A serving robot's two drive wheels swing on trailing arms, and both arms share one 12 mm ground shaft that runs across the robot. I need the piece that hangs this shaft under the chassis, one near each end.

The datum is the underside of the aluminium bottom plate, 6.35 mm thick and 70 mm above the floor; it can be drilled and tapped where you like. The shaft's axis lies 28 mm below it. The outboard face is a thrust face for a plastic bush flange, 20 mm across. Stay within 50 mm below the plate.

Each wheel brings up to 100 N fore and aft and 70 N upward, and its overhang bends the shaft with 9 N m at your outboard face. The shaft must neither turn nor slide, and everything has to come off from below. Floors are mopped daily. We need 600 a year.

This is a plain block, so I saw it 36 mm long from stock 50 × 30 mm aluminium bar, mill its top to bring the 50 mm down to 42 mm, and do the rest by drilling, reaming and tapping in a jig. The jig matters because two blocks must line up on one shaft.

The bore is reamed to 12.03 mm, a close slide for ground bar, and runs the full 30 mm width. Over that length the 9 N m becomes a couple of about 450 N, which presses on the bore with only 2 to 3 MPa on average. The 42 mm height leaves 8 mm of metal under the bore, enough thread for an M5 set screw from below that locks the shaft.

Two 6.6 mm holes run right through, 12 mm to either side of the shaft, so long M6 screws pull the block against the plate from below. They pass the bore with 2.7 mm of metal between. The bore's mouths are chamfered by 0.5 mm to lead the shaft in.

The part in FreeCAD (millimetres):

```python
"""Pivot block. Hangs under the bottom plate, with its top at z = 0; a set screw from below holds the shaft."""

import FreeCAD as App
import Part
from FreeCAD import Vector

CLEAR = {3: 3.4, 4: 4.5, 5: 5.5, 6: 6.6}  # clearance holes
LEAD_IN = 0.5
PLATE_Z = 70
PIVOT_Z = 42
BLOCK = (30, 36, 42)
BLOCK_SCREW_Y = 12
BLOCK_REAM = 12.03

block = Part.makeBox(*BLOCK, Vector(-BLOCK[0] / 2, -BLOCK[1] / 2, -BLOCK[2]))
block = block.cut(
    Part.makeCylinder(
        BLOCK_REAM / 2, BLOCK[0] + 2, Vector(-BLOCK[0] / 2 - 1, 0, PIVOT_Z - PLATE_Z), Vector(1, 0, 0)
    )
)
block = block.makeChamfer(LEAD_IN, [e for e in block.Edges if isinstance(e.Curve, Part.Circle)])
for y in (-BLOCK_SCREW_Y, BLOCK_SCREW_Y):
    block = block.cut(Part.makeCylinder(CLEAR[6] / 2, BLOCK[2] + 2, Vector(0, y, -BLOCK[2] - 1)))
block = block.cut(
    Part.makeCylinder(5 / 2, BLOCK[2], Vector(0, 0, PIVOT_Z - PLATE_Z), Vector(0, 0, -1))
)

result = block
Part.show(result)
```
